Yaw on a small helicopter drone comes from a fan whose speed is varied. Design the fan.

Datum: the face of the motor's bell, on the shaft's axis; heights are away from the motor.

- Motor: 1.5 mm shaft, standing 3.7 proud; two M2 threads 5 mm apart, one each side of it. The bell is 14 mm across, its face flat to 6.4 mm from the axis.
- Duct: round throat of 72 mm, which ends at height 0.5 and flares above that. The body's side is at 5.8, and nothing may stand beyond it, screw heads of 1.6 included.
- The upper blade travels toward the craft's rear, and air flows toward the motor, to the craft's left.
- Thrust: 0.37 N in hover, 0.70 N at peak.
- Speed 22,000 rpm; the motor gives 0.004 N m continuously and 0.007 at peak.
- It must run without shaking a light tail.
- 120 a year, in dusty air.

At 22,000 rpm each blade pulls about 22 N on some 7 mm² at its root, or 3 MPa. The blade's lean and sweep put that pull 0.6 mm off the root's middle across its thickness and 1.5 mm along its chord; with the thrust, this bending brings the trailing edge there to some 18 MPa. PA12 breaks near 48 MPa and carries that, so the fan is printed, lying flat so that the pull runs along the layers.

Three cambered blades reach 35 mm from the axis and leave 1 mm to the duct. Pitch falls from 30° near the hub to 14° at the tip, because the outer part moves faster. They thin from 1.8 to 1 mm, with a trailing edge of 0.7 that prints reliably. They lean toward the motor on their way out, which brings the tips into the throat. The middle of their roots stands 1.6 mm above the bell's face. At 1.3 mm their trailing edges would dip 0.2 mm below the hub's underside at the rim of that face, and the fan would stand on three corners instead of its hub. At 1.6 mm they stay inside the hub there, 0.09 mm above its underside, and the tips still lie within the throat.

The hub is 13.6 mm across and 4 high, so the screw heads end at 5.6, inside the limit of 5.8. Two screws drive it. The bore is printed at 1.45 and reamed to the shaft, since a printed hole would not centre it. The fan is then balanced on that bore.

The part in CadQuery (millimetres):

```python
"""Tail fan. Along y, from the motor's bell. The upper blade goes aft and blows to the left."""

import math
import cadquery as cq

M2_CLEAR = 2.2
FAN_HOLES = 5  # T-mount of small outrunners: two M2 holes beside the 1.5 shaft
FAN_BLADES, FAN_HUB, FAN_PLANE = 3, (13.6, 4), 1.6  # over the bell's flat face the plane keeps the trailing edges above the hub's underside
FAN_CAMBER = 0.06
FAN_EDGE = 0.7
FAN_PILOT = 1.45
FAN_BLADE = [(5.5, 3.1, -1, 24, 0, 1.8), (9, 3.2, -1.8, 30, 0, 1.7), (12.7, 3.4, -4.6, 28, 0.5, 1.4), (29.6, 3, -3.3, 16, 1.8, 1.1), (33.2, 1.5, -3, 14, 2, 1), (34.9, -0.7, -2.9, 14, 2.1, 1)]


def cosd(angle):
    return math.cos(math.radians(angle))


def half_thickness(u, thick, edge):
    """Of a four-digit aerofoil with a blunt trailing edge, at a share u of its chord."""
    return 5 * (thick - 0.3 * edge) * (0.2969 * u ** 0.5 - 0.126 * u - 0.3516 * u ** 2 + 0.2843 * u ** 3 - 0.1036 * u ** 4) + edge / 2 * u


def wing_section(point, sides):
    """Two splines from the leading edge, through point(u, side), and the trailing edge between them."""
    shares = [1 - cosd(a) for a in range(0, 91, 15)]
    skins = [cq.Edge.makeSpline([point(u, side) for u in shares], parameters=list(range(len(shares)))) for side in sides]
    return cq.Wire.assembleEdges([*skins, cq.Edge.makeLine(skins[0].endPoint(), skins[1].endPoint())])


sections = []
for radius, lead, trail, pitch, rake, thick in FAN_BLADE:
    place = cq.Location(cq.Vector((lead + trail) / 2, FAN_PLANE - rake, radius), cq.Vector(0, 0, 1), pitch)
    chord = (lead - trail) / cosd(pitch)
    section = wing_section(lambda u, side: cq.Vector(chord * (0.5 - u), 4 * FAN_CAMBER * chord * (u * (1 - u) - 0.15) + side * half_thickness(u, thick, FAN_EDGE), 0), (1, -1))
    sections.append(section.moved(place))
blade = cq.Workplane(obj=cq.Solid.makeLoft(sections, True))

fan = (
    cq.Workplane("XZ")
    .circle(FAN_HUB[0] / 2)
    .circle(FAN_PILOT / 2)
    .rarray(FAN_HOLES, 1, 2, 1)
    .circle(M2_CLEAR / 2)
    .extrude(-FAN_HUB[1])
)
for k in range(FAN_BLADES):
    fan = fan.union(blade.rotate((0, 0, 0), (0, 1, 0), 360 / FAN_BLADES * k))

result = fan
```
